- The hollow rear fuselage of a survey drone. It carries the fin and covers a satellite receiver and a compass, which must work through it.
- Datum: x forward, y left, z up; mm.
- Outer lines: about 16 wide and 38 high at x 105; 70 by 87 at x 330; 100 by 108 at x 445.
- Front: slides over a ring's spigot, which lies 1.4 inside the outer lines. The seam is at x 443 on top and leans 13 degrees, aft at the belly. Screws of 2.9 enter the ring at x 437, y ±22 (top) and x 414, y 0 (belly).
- Rear: a cap plugs the end at x 105.
- Top: the fin's mount has pegs of 8.6 at x 312 and 3.6 at x 200. An air hose passes through the larger.
- Worst load: 50 N up at the rear end, tail-first landing.
- 150 a year.

The receiver rules out metal and carbon, and a closed tapering tube can't be formed in one piece from sheet. I sinter it in PA12, standing on its wide end.

Strength is no issue. At the ring the load gives 50 N x 325 mm = 16 N m on a box of about 100 by 108 mm. With a 1.2 mm wall its section modulus is near 17,000 mm³, so the stress is about 1 MPa. Flat sides this thin would buckle long before they broke, which a load test must confirm.

The wall is 1.2 mm throughout, which leaves 0.2 round the spigot. The front edge stops 0.3 short of the ring, so that paint and tolerance don't hold the seam open. Holes of 9 and 4 mm in the roof take the fin's pegs with 0.2 all round, and three 3.4 mm holes clear the screws.

CAD program (FreeCAD, mm):

```python
"""Tail boom."""

import FreeCAD as App
import Part
from FreeCAD import Vector
from math import radians, tan

BOOM_WALL = 1.2
M3_CLEAR = 3.4
HULL = [(102, 7.5, 67, 104, 4.5, 8, 4.5, 0.3), (200, 19, 51, 111, 8, 12, 5, 0.5), (330, 35, 33, 120, 12, 18, 5, 1),
        (445, 50, 20.5, 128.5, 15, 23, 4.5, 1.5), (520, 60, 14, 137, 18, 29, 4, 1.5), (640, 69, 10, 147.5, 22, 38, 4, 1.5),
        (790, 71, 10, 148, 22, 38, 5, 3), (900, 67, 13, 148, 21, 36, 7, 4), (1000, 61, 18, 147, 19, 30, 8, 4),
        (1124, 48, 28, 134, 14, 20, 9, 3), (1160, 42, 43, 129, 14, 20, 11, 2), (1183, 33, 63, 124.5, 16, 20, 15, 1),
        (1196, 22, 77, 120, 19, 19, 19, 0.3)]
SIDE_DRAFT = 3
TAIL_X = 105
BOOM_X = (TAIL_X - 4, 460)
TAIL_SEAM = 443
SEAM_Z = 117
SEAM_LEAN = 13
BOOM_SCREWS = [(437, 22, 1), (437, -22, 1), (414, 0, -1)]  # x, y, top or belly


def along(rows, at):
    """The row at a station, on straight lines between the given ones."""
    a, b = next((pair for pair in zip(rows, rows[1:]) if at <= pair[1][0]), rows[-2:])
    return [p + (q - p) * (at - a[0]) / (b[0] - a[0]) for p, q in zip(a[1:], b[1:])]


def faired(rows, at):
    """The row at a station, on smooth curves that never overshoot the given ones."""
    if not rows[0][0] < at < rows[-1][0]:
        return along(rows, at)
    k = max(i for i, row in enumerate(rows) if row[0] <= at)
    step = rows[k + 1][0] - rows[k][0]
    t, out = (at - rows[k][0]) / step, []
    for c in range(1, len(rows[0])):
        rates = [(b[c] - a[c]) / (b[0] - a[0]) for a, b in zip(rows, rows[1:])]
        slopes = [rates[0], *(2 * p * q / (p + q) if p * q > 0 else 0 for p, q in zip(rates, rates[1:])), rates[-1]]
        out.append((1 - t) ** 2 * ((1 + 2 * t) * rows[k][c] + t * step * slopes[k]) + t * t * ((3 - 2 * t) * rows[k + 1][c] + (t - 1) * step * slopes[k + 1]))
    return out


def steps(a, b, count):
    return [a + (b - a) * k / (count - 1) for k in range(count)]


def belly_z(x):
    return faired(HULL, x)[1]


def top_z(x):
    return faired(HULL, x)[2]


def side_y(x, z):
    """Half width of the flat side."""
    half, _, top, _, _, shoulder, crown = faired(HULL, x)
    return half - (top - crown - shoulder - z) * tan(radians(SIDE_DRAFT))


def bezier(*points):
    curve = Part.BezierCurve()
    curve.setPoles(list(points))
    return curve.toShape()


def corner(a, tip, b):
    return bezier(a, a + (tip - a) * 0.55, b + (tip - b) * 0.55, b)


def section(x, inset=0):
    """The fuselage at x."""
    _, belly, top, chine_y, chine_z, shoulder, crown = faired(HULL, x)
    low, high = belly + chine_z, top - crown - shoulder
    flat, roof = side_y(x, low) - chine_y, side_y(x, high) - shoulder
    floor, eaves = belly + inset, top - crown - inset
    edges = [Part.makeLine(Vector(x, -flat, floor), Vector(x, flat, floor))]
    for s in (1, -1):
        y0, y1 = s * (side_y(x, low) - inset), s * (side_y(x, high) - inset)
        lower, upper = Vector(x, y0, low), Vector(x, y1, high)
        edges += [corner(Vector(x, s * flat, floor), Vector(x, y0 - s * chine_z * tan(radians(SIDE_DRAFT)), floor), lower),
                  Part.makeLine(lower, upper),
                  corner(upper, Vector(x, y1, eaves), Vector(x, s * roof, eaves))]
    edges.append(bezier(Vector(x, roof, eaves), Vector(x, 0, top + crown - inset), Vector(x, -roof, eaves)))
    return Part.Wire(edges)


def hull(x0, x1, inset=0):
    sections = [section(x, inset) for x in steps(x0, x1, max(6, round((x1 - x0) / 30)))]
    return Part.makeLoft(sections, True, False, False, 8)


def seam_x(z, ahead=0):
    return TAIL_SEAM + ahead - (SEAM_Z - min(z, SEAM_Z)) * tan(radians(SEAM_LEAN))


def on_top(x, y):
    half, _, top, _, _, shoulder, crown = faired(HULL, x)
    return top - crown * (y / (half - shoulder)) ** 2


def boom_screw_place(x, y, side):
    """A point on the skin and the direction square to it."""
    if side > 0:
        return Vector(x, y, on_top(x, y)), Vector(top_z(x - 1) - top_z(x + 1), 2 * y / 700, 2)
    return Vector(x, y, belly_z(x)), Vector(belly_z(x - 1) - belly_z(x + 1), 0, 2)


def hole(diameter, depth, point, way):
    """A cylinder centred on the point."""
    way = Vector(way).normalize()
    return Part.makeCylinder(diameter / 2, depth, point - way * (depth / 2), way)


FIN_PEGS = [(312, 9), (200, 4)]  # x and diameter of the holes that locate the fin; the hose passes through the first

# side view of the boom's length, from the tail to the leaning seam
outline = [(TAIL_X, 0), (seam_x(0, -0.3), 0), (seam_x(SEAM_Z, -0.3), SEAM_Z), (seam_x(SEAM_Z, -0.3), 170), (TAIL_X, 170), (TAIL_X, 0)]
length = Part.Face(Part.makePolygon([Vector(x, -200, z) for x, z in outline])).extrude(Vector(0, 400, 0))

boom = hull(*BOOM_X).common(length)
boom = boom.cut(hull(*BOOM_X, BOOM_WALL))
for x, d in FIN_PEGS:
    boom = boom.cut(hole(d, 8, Vector(x, 0, top_z(x)), Vector(0, 0, 1)))
for s in BOOM_SCREWS:
    boom = boom.cut(hole(M3_CLEAR, 6, *boom_screw_place(*s)))

result = boom
Part.show(result)
```
